Owners of this robot vacuum change its battery themselves, with an ordinary screwdriver. The hatch closes the battery's compartment in the deck, out of sight under a lift-off lid.

Heights are above the floor; x and y from the battery's centre.

- Deck recess: floor at 83.5, deck surface at 85.5, the lid's underside at 86. The recess is 164.6 mm wide and reaches from y -22 to +22, its rear corners cut off by 11 mm.
- Opening inside it: 136 x 40 mm, with a notch for the plugs that carries it out to x 80 between y 2 and y 20.
- Screw seats for 2.9 mm screws at (±76, -5), at height 81.2, in wells of 9.6 mm.
- Battery: 134 x 38 mm, 0.4 kg, top at 73, with a 3 mm foam pad on it, 110 x 24 mm. It must not rattle, and the hatch must hold it when the robot is turned over.
- Flame class V-0.
- 200,000 a year.

PC-ABS is tough and comes in a flame-retardant grade that meets V-0. The hatch is a 2 mm plate that fills the recess level with the deck, 0.3 mm clear at its edge and 0.5 mm under the lid.

The battery's top lies 10.5 mm below the plate. Three cross ribs, 1.8 mm thick and 8.5 mm deep, bridge that distance and end at height 75. They squeeze the foam pad from 3 to 2 mm, which holds the pack still and takes up its tolerance. Turned over, the pack weighs 4 N on them.

Only two screws hold the hatch, 152 mm apart, so the plate would bow between them. A rib 124 mm long and 5 mm deep stiffens it lengthwise. The ribs have 0.9 mm fillets at their roots.

At each screw the plate steps down to the deck's seat, with 2 mm of plastic under the head. The head then sinks into a 6 mm pocket and stays clear of the lid.

The model, in CadQuery:

```python
"""Battery hatch. Under the lid; its ribs hold the pack down on a foam pad.

z = 0 is the floor; y = 0 is the robot's centre, 127 mm ahead of the battery's.
"""

import cadquery as cq

THIN = 1.8
DRAFT = 0.6
THIN_CORNER = 0.9
CLEAR = 3.2
EAR = 2  # thickness under a screw's head
DECK_TOP = 85.5
GASKET_GAP = 2
BATTERY_Y = -127
BATTERY_Z = 35
BATTERY_L = 134
BATTERY_W = 38
CRADLES = (-50, 50)
HATCH_X, HATCH_T, HATCH_SEAT, HATCH_SCREWS = 82, 2, 81.2, [(76, -132)]


def both(spots):
    """Each spot on the right, then each on the left."""
    return [(side * x, y) for side in (1, -1) for x, y in spots]


BATTERY_TOP = BATTERY_Z + BATTERY_W


def hatch_outline():
    front, rear = BATTERY_Y + BATTERY_W / 2 + 2.7, BATTERY_Y - BATTERY_W / 2 - 2.7
    side = [(HATCH_X, front), (HATCH_X, rear + 11), (HATCH_X - 11, rear)]
    return [*side, *[(-x, y) for x, y in side[::-1]]]


under, spots = DECK_TOP - HATCH_T, both(HATCH_SCREWS)
underside = cq.Plane(origin=(0, 0, under))

plate = cq.Workplane(underside).polyline(hatch_outline()).close().extrude(HATCH_T).edges("|Z").fillet(3)

across = (
    cq.Workplane(underside)
    .pushPoints([(x, BATTERY_Y) for x in (*CRADLES, 0)])
    .rect(THIN, BATTERY_W - 12)
    .extrude(BATTERY_TOP + GASKET_GAP - under, taper=DRAFT)
)
along = cq.Workplane(underside).center(0, BATTERY_Y).rect(BATTERY_L - 10, THIN).extrude(-5, taper=DRAFT)

# the ribs' feet, clear of the plate's own edges
feet = cq.selectors.BoxSelector(
    (-BATTERY_L / 2, BATTERY_Y - BATTERY_W / 2, under - 0.01),
    (BATTERY_L / 2, BATTERY_Y + BATTERY_W / 2, under + 0.01),
)
part = plate.union(across.union(along)).edges(feet).fillet(THIN_CORNER)

bosses = cq.Workplane(underside).pushPoints(spots).circle(9 / 2).extrude(HATCH_SEAT - under)
result = (
    part.union(bosses)
    .faces(">Z")
    .workplane(origin=(0, 0, DECK_TOP))
    .pushPoints(spots)
    .cboreHole(CLEAR, 6, DECK_TOP - HATCH_SEAT - EAR)
)
```
